Under the bridge of a concert ukulele, on the centre line of its 2 mm plywood top, a lengthwise stiffener must resist the bridge's tipping, a steady 1.44 N m from the strings. Measured from the tail along the top's inner face, it has room from the tail block at 12 mm to a cross brace at 142.5 mm, and it must pass over a plate 2 mm thick that is glued to the top from 79.7 to 115.7 mm. It is glued in by hand and should hinder the top's vibration as little as it can; 20,000 are needed a year.

I make it of spruce, routed with the grain along its length: 122 mm long, 5 wide and 7 high. It ends 0.6 mm short of the cross brace, which is room for placing it by hand, and about 8 mm short of the tail block.

It works together with the top. With a 60 mm strip of the plywood it has a second moment of about 730 mm⁴. Even if it took the whole 1,440 N mm, its free edge would see 1,440 x 7 / 730, or 14 MPa.

A notch 2 mm deep lets it sit on the plate and the top at once. The notch's floor is 38 mm long for a 36 mm plate, and its ends are rounded. Five millimetres of brace remain over the plate.

Full height is kept for 43 mm either side of the middle, which covers the whole notch. From there the ends are scalloped over 16 mm down to 2 mm, so that the top stays free to move near its edge.

The part in CadQuery (millimetres):

```python
"""Fan brace. Its origin is the middle of its glue face, 80.9 from the tail.

Its x runs toward the head and its y away from the top; it is notched over the bridge plate.
"""

import math
import cadquery as cq

RIM = [(160, 18, 0), (57, 66, 0), (105, 42, 15), (50, -54, 26), (49, 85, 0), (65, 23, 0)]  # tail to neck: radius, turn, straight after it
HOLE_Y = 187
PLAY = 0.6
BRACE_W = 5
WAIST_Y = HOLE_Y - 42
FAN_L, FAN_H, FAN_END, FAN_LAND, FAN_SCALLOP = 122, 7, 2, 2, 16  # full height over the bridge plate
PLATE_W = 36
PLATE_T = 2
PLATE_Y = -6
SCALE = 381
SETBACK = 2.5
JOINT_FRET = 14


def fret_y(n):
    """Fret n, from the nut."""
    return -SCALE * (1 - 2 ** (-n / 12))


def rim_length():
    """The body's length along y, from the tail flat to the neck flat."""
    y, way = 0, 0
    for radius, turn, straight in RIM:
        end = way + math.radians(turn)
        y += math.copysign(radius, turn) * (math.cos(way) - math.cos(end))
        y += straight * math.sin(end)
        way = end
    return y


BODY_L = rim_length()
NECK_L = -fret_y(JOINT_FRET)
NUT_Y = BODY_L + NECK_L
SADDLE_Y = NUT_Y - SCALE - SETBACK
FAN_Y = WAIST_Y - BRACE_W / 2 - FAN_L / 2 - PLAY


def brace_outline(length, height, end, land, scallop):
    """Seen from the side, with the glue face on y = 0 and both ends scalloped down to a land."""
    return (
        cq.Workplane("XY")
        .moveTo(0, 0)
        .lineTo(length / 2, 0)
        .lineTo(length / 2, end)
        .lineTo(length / 2 - land, end)
        .tangentArcPoint((length / 2 - land - scallop, height), relative=False)
        .lineTo(0, height)
        .mirrorY()
    )


notch = (
    cq.Workplane("XY")
    .center(SADDLE_Y + PLATE_Y - FAN_Y, 0)
    .slot2D(PLATE_W + 3 * PLATE_T, 2 * PLATE_T)
    .extrude(BRACE_W / 2, both=True)
)

brace = (
    brace_outline(FAN_L, FAN_H, FAN_END, FAN_LAND, FAN_SCALLOP)
    .extrude(BRACE_W / 2, both=True)
    .cut(notch)
)

result = brace
```
